Two identical pieces, 120 a year, form opposite sides of the box that carries a robot's arms up and down a rail; the other two sides are 6 mm plates that stand against this part's edges at y = ±38 mm from its middle and are held by M5 screws at z = -47 and 62. One copy bolts to two rail carriages centred at z = -70 and -8, each with four M3 threads 20 mm apart in height and 25 mm in width, and to a cable chain's end with an M3 thread at y = 22, z = -78, while the other copy takes a cover plate on two M3 screws at y = 0, z = ±40. With both arms stretched out the carriages must hold 40 N m that tries to pull them off the rail, and the box's cover leaves room up to z = ±101.

Making both sides alike means one program and one spare, at the cost of a few unused holes. The plate is milled from 6061.

The edge threads set the thickness: M5 in a 10 mm edge leaves 2.5 mm on each side. That is also strong enough. The moment puts 40 / 0.062 = 645 N on each carriage. The side plates hold the part only at their screws, 109 mm apart in height, so it bends lengthwise. Each pair of screws takes 40 / 0.109 = 367 N, and at the upper carriage, 70 mm below the upper pair, that makes 367 x 70 = 25,700 N mm, or about 20 MPa across the 76 mm width, under a tenth of the yield strength of 6061-T6.

The plate is 176 mm high, which takes in all the screws and stays inside the cover. The carriage and chain screws sit in counterbores 3.2 mm deep, so their heads lie flush. Above the carriages a 44 x 36 mm window with 8 mm corners saves weight, and it stops short of the upper edge threads.

CAD program (CadQuery, mm):

```python
"""Torso web."""

import math
import cadquery as cq

BLOCK_Z = (-70, -8)
WEB_T = 10
WEB_HALF = 38
CHEEK_HALF = 88
WEB_SCREW_Z = (-47, 62)
WEB_WINDOW_HALF, WEB_WINDOW_Z, WEB_WINDOW_R = 22, (46, 82), 8  # lightens the web above the blocks
FACE_SCREW_Z = 40
CHAIN_Y = 7
CHAIN_R = 15
CHAIN_MOVING_Z = -84
CHAIN_LUG = 12
PITCH = {2: 0.4, 2.5: 0.45, 3: 0.5, 4: 0.7, 5: 0.8, 6: 1, 8: 1.25}
CLEAR = {2: 2.4, 2.5: 2.9, 3: 3.4, 4: 4.5, 5: 5.5, 6: 6.6, 8: 9}
CAP_HEAD = {2: 3.8, 2.5: 4.5, 3: 5.5, 4: 7, 5: 8.5, 6: 10, 8: 13}
BACK = cq.Plane(origin=(0, 0, 0), xDir=(0, 0, 1), normal=(-1, 0, 0))  # sketch in z, y; holes run along +x


def corners(x, y): return [(x, y), (-x, y), (-x, -y), (x, -y)]


def tapped(m, deep):
    """A blind tapped hole, opening at y = WEB_HALF. Threads are plain, at their major diameter."""
    r = (m - PITCH[m]) / 2
    depth = deep + 2 * PITCH[m]
    section = [(0, 0), (m / 2, 0), (m / 2, -deep), (r, -deep), (r, -depth), (0, -depth - 0.6 * r)]
    return (
        cq.Workplane("XY", origin=(WEB_T / 2, WEB_HALF, 0))
        .polyline(section)
        .close()
        .revolve(360, (0, 0), (0, 1))
    )


def block_screws(): return [(z + u, v) for z in BLOCK_Z for u, v in corners(10, 12.5)]


def chain_screw(): return CHAIN_MOVING_Z + CHAIN_LUG / 2, CHAIN_Y + CHAIN_R


def web_window():
    z0, z1 = WEB_WINDOW_Z
    return (
        cq.Workplane("YZ")
        .center(0, (z0 + z1) / 2)
        .rect(2 * WEB_WINDOW_HALF, z1 - z0)
        .extrude(WEB_T)
        .edges("|X")
        .fillet(WEB_WINDOW_R)
    )


part = (
    cq.Workplane("XY")
    .box(WEB_T, 2 * WEB_HALF, 2 * CHEEK_HALF)
    .translate((WEB_T / 2, 0, 0))
    .cut(web_window())
)

part = (
    cq.Workplane(BACK)
    .add(part)
    .pushPoints([*block_screws(), chain_screw()])
    .cboreHole(CLEAR[3], math.ceil(2 * CAP_HEAD[3] + 0.5) / 2, 3 + 0.2)
)

face_screws = (
    cq.Workplane("YZ")
    .pushPoints([(0, -FACE_SCREW_Z), (0, FACE_SCREW_Z)])
    .circle(3 / 2)
    .extrude(WEB_T)
)
part = part.cut(face_screws)

for z in WEB_SCREW_Z:
    edge_hole = tapped(5, 11).translate((0, 0, z))
    part = part.cut(edge_hole).cut(edge_hole.mirror("XZ"))

result = part
```
